Up the middle of a robot's turning base run nine loose cables that twist by 185° either way, and a fixed liner must keep them apart from the oil and gears around them, in 1,500 robots a year. Heights count from the seat in the base, which has a recess 116 mm across and 6 mm deep, covered by the flat face of a fixed gearbox part with a 100.1 mm bore up to 36 mm. Above that a hollow shaft of 106 mm bore spins at up to 720 rpm as far as 154 mm, and a lip seal for a 100 mm shaft, turning with the robot at 105°/s, sits from 181 to 193 mm; the cables want as wide a way as possible, and oil must not creep down to the base.

The 100 mm lip seal sets the outside, and the spinning shaft then clears it by 3 mm all round. Inside I bore 90 mm, which leaves the cables the most room with a 5 mm wall. Under the O-ring groove 2.6 mm remains.

A collar, 115.9 mm across and 5.9 mm thick, drops into the recess, and the gearbox face traps it, so the tube needs no screws. Were the collar just as thick as the recess is deep, one turned 0.1 mm over size would hold the gearbox off its seat. So it is 0.1 mm thinner, give or take 0.05 mm. Just above it the groove takes a 3 mm O-ring that seals in the gearbox part's bore and stops oil creeping down.

The top ends at 198 mm, 5 mm past the lip seal, with a taper over those 5 mm that leads the seal on. Under the seal the surface slides at only about 0.1 m/s, so a turned track will do without grinding. The taper comes down to 94.5 mm across, a slope of 29°. One that ended at 98 mm would be about the size of the free lip, which could catch there and be cut or folded over. Both ends of the bore are chamfered for the cables, by 2 mm at the foot but only 1 mm at the top, which leaves a rim 1.25 mm wide beside the taper. The tube is turned from S355 hollow bar, which saves boring out a solid, and blackened.

CAD program (CadQuery, mm):

```python
"""Cable tube."""

import cadquery as cq

LEAD = 0.5
PLAY = 0.04  # of a pilot in a bored seat; taken off the shaft

COLUMN_FOOT = 345
A1_SEAT = COLUMN_FOOT - 123  # height of the output face
TUBE_D, TUBE_COLLAR, TUBE_COLLAR_T = 100, 116, 6
DECK_Z = 415
CORD_GROOVE = 4
CORD_DEPTH = 2.4
CORD_Z = 3.5

TUBE_BORE, TUBE_TOP = 90, DECK_Z + 5 - A1_SEAT
TUBE_FOOT = 0.1 - TUBE_COLLAR_T  # the collar is thinner than its recess is deep, so that the gearbox rests on its seat
TUBE_TIP, TUBE_TAPER = 94.5, 5  # diameter at the top and length of the taper that leads the lip seal on

bore_r = TUBE_BORE / 2
collar_r = (TUBE_COLLAR - 0.1) / 2
tube_r = (TUBE_D - PLAY) / 2
groove_r = TUBE_D / 2 - CORD_DEPTH

# Half section (radius, height)
TUBE_SECTION = [
    (bore_r + 2, TUBE_FOOT),
    # collar
    (collar_r - LEAD, TUBE_FOOT),
    (collar_r, TUBE_FOOT + LEAD),
    (collar_r, -LEAD),
    (collar_r - LEAD, 0),
    # spigot with the O-ring's groove
    (tube_r, 0),
    (tube_r, CORD_Z - CORD_GROOVE / 2),
    (groove_r, CORD_Z - CORD_GROOVE / 2),
    (groove_r, CORD_Z + CORD_GROOVE / 2),
    (tube_r, CORD_Z + CORD_GROOVE / 2),
    # taper and bore
    (tube_r, TUBE_TOP - TUBE_TAPER),
    (TUBE_TIP / 2, TUBE_TOP),
    (bore_r + 1, TUBE_TOP),
    (bore_r, TUBE_TOP - 1),
    (bore_r, TUBE_FOOT + 2),
]

result = cq.Workplane("XZ").polyline(TUBE_SECTION).close().revolve(360, (0, 0, 0), (0, 1, 0))
```
